On a powered rehabilitation glove, the thumb's fabric sleeve tends to creep forward as its drive pushes. A strap to the wrist cuff draws it back.

- At the cuff it lands on a flap with about 30 × 30 mm free, where a hook patch is sewn under it. Across the wrist the flap droops there by 25°, round an outside radius of 27 mm. It leaves at 54° to the line across the wrist.
- At the thumb it is sewn to the side of the sleeve; the far end of that seam is 117 mm from the strap's end on the cuff.
- Between the two its cloth rises by 30° from the flap to the thumb, measured across the wrist; along the strap that is 17°.
- The thumb must still open and close: no more than 2 N of pull for 20 mm of stretch.
- A carer peels it off and sets it again at each session.
- We build 20 gloves a year.

The strap has to hold a sleeve without holding the thumb, so stretch matters more than strength. I take the 1 mm four-way stretch knit of the sleeves. I estimate 0.07 N/mm, which gives 0.07 × 20 = 1.4 N for 20 mm; a sample has to confirm it.

It is laser cut in one flat piece, 117 mm long. For the first 27 mm it is 27 wide, a square of about 725 mm² with two rounded corners, for the hook patch and for fingers to grip. From there it tapers to 14 mm at 91 mm, which keeps the free length soft and narrow beside the palm. The last 12 mm run to a point, and one slant of that point is the seam on the thumb's sleeve, so the strap can leave the sleeve at an angle without a fold.

CAD program (CadQuery, mm):

```python
"""Thumb strap, bent as worn.

X runs across the wrist toward the strap's end on the cuff, and Y along the arm from the cuff's mouth toward the fingers.
The length toward the thumb lies on z = 0 and ends at x = 0, where the bend to the flap starts.
"""

import math
import cadquery as cq

NEOPRENE = 2
TAPE = 1
LYCRA = 1
WRIST_R = 22
FLAP_Z = WRIST_R + NEOPRENE + TAPE  # the flap's underside
FLAP_DROOP = 25
FLAP_R = FLAP_Z
STRAP_ANGLE = 54  # between the strap and the line across the wrist
STRAP_END = (25.5, 12.5)  # the middle of its end: beyond the start of the flap's droop, and from the cuff's mouth
STRAP_L, STRAP_WIDE, STRAP_NARROW, PATCH_L = 117, 27, 14, 27
STRAP_WAIST, STRAP_POINT = 91, 12  # narrow from here on; one slant of its point is sewn on the thumb's sleeve
STRAP_LEVEL, STRAP_RISE, STRAP_R = 6, 30, 15  # level over the flap, then it rises to the thumb
STRAP_T = LYCRA  # of the sleeves' knit, so that the thumb opens against it


def roll_length(angle, radius, t):
    return math.radians(abs(angle)) * (radius + t / 2)


def roll_move(angle, radius, t):
    """The move through one roll of a cloth that lies on z = 0; a positive angle turns up."""
    centre = radius + t if angle > 0 else -radius
    return cq.Location((0, 0, centre)) * cq.Location((0, 0, 0), (0, 1, 0), -angle) * cq.Location((0, 0, -centre))


def lay(runs, t):
    """Runs are (flat length, angle, inside radius); gives the rolls as (start in the flat, angle, radius)."""
    rolls, x = [], 0
    for flat, angle, radius in runs:
        rolls.append((x + flat, angle, radius))
        x += flat + roll_length(angle, radius, t)
    return rolls


def roll_cloth(pattern, t, rolls):
    """A flat cloth pattern, rolled across its X."""
    face = pattern.faces("<Z").val()
    box = pattern.val().BoundingBox()

    def across(x):
        cut = cq.Edge.makeLine(cq.Vector(x, box.ymin - 1, 0), cq.Vector(x, box.ymax + 1, 0)).intersect(face)
        ends = [v.Center().y for v in cut.Vertices()]
        return cq.Wire.makePolygon(
            [cq.Vector(0, min(ends), 0), cq.Vector(0, max(ends), 0), cq.Vector(0, max(ends), t), cq.Vector(0, min(ends), t)],
            close=True,
        )

    def flat(x0, x1):
        length = cq.Workplane(origin=(x0, box.ymin - 1, -1)).box(x1 - x0, box.ylen + 2, t + 2, centered=False)
        return pattern.intersect(length).val()

    place, x, lengths = cq.Location(), box.xmin - 1, []
    for start, angle, radius in rolls:
        run = roll_length(angle, radius, t)
        lengths.append(flat(x, start).moved(place))
        place = place * cq.Location((start, 0, 0))
        steps = [across(start + run * k / 6).moved(roll_move(angle * k / 6, radius, t)) for k in range(7)]
        lengths.append(cq.Solid.makeLoft(steps).moved(place))
        x = start + run
        place = place * roll_move(angle, radius, t) * cq.Location((-x, 0, 0))
    lengths.append(flat(x, box.xmax + 1).moved(place))
    return cq.Workplane(obj=lengths[0].fuse(*lengths[1:]).clean())


def strap_outline(droop, t):
    """The flat strap, in a pattern whose droop starts at x = droop."""
    side = [(0, STRAP_WIDE / 2), (PATCH_L, STRAP_WIDE / 2), (STRAP_WAIST, STRAP_NARROW / 2), (STRAP_L - STRAP_POINT, STRAP_NARROW / 2), (STRAP_L, 0.5)]
    return (
        cq.Workplane("XY")
        .transformed(offset=(droop + STRAP_END[0], STRAP_END[1], 0), rotate=(0, 0, 180 - STRAP_ANGLE))
        .polyline([(x, -y) for x, y in side] + side[::-1])
        .close()
        .extrude(t)
        .edges("|Z")
        .edges("<Y or >X")
        .fillet(3)
    )


def strap_flat():
    rolls = lay([(0, STRAP_RISE, STRAP_R), (STRAP_LEVEL, -FLAP_DROOP, FLAP_R + NEOPRENE + TAPE)], STRAP_T)
    return strap_outline(rolls[1][0], STRAP_T), STRAP_T, rolls


result = roll_cloth(*strap_flat())
```
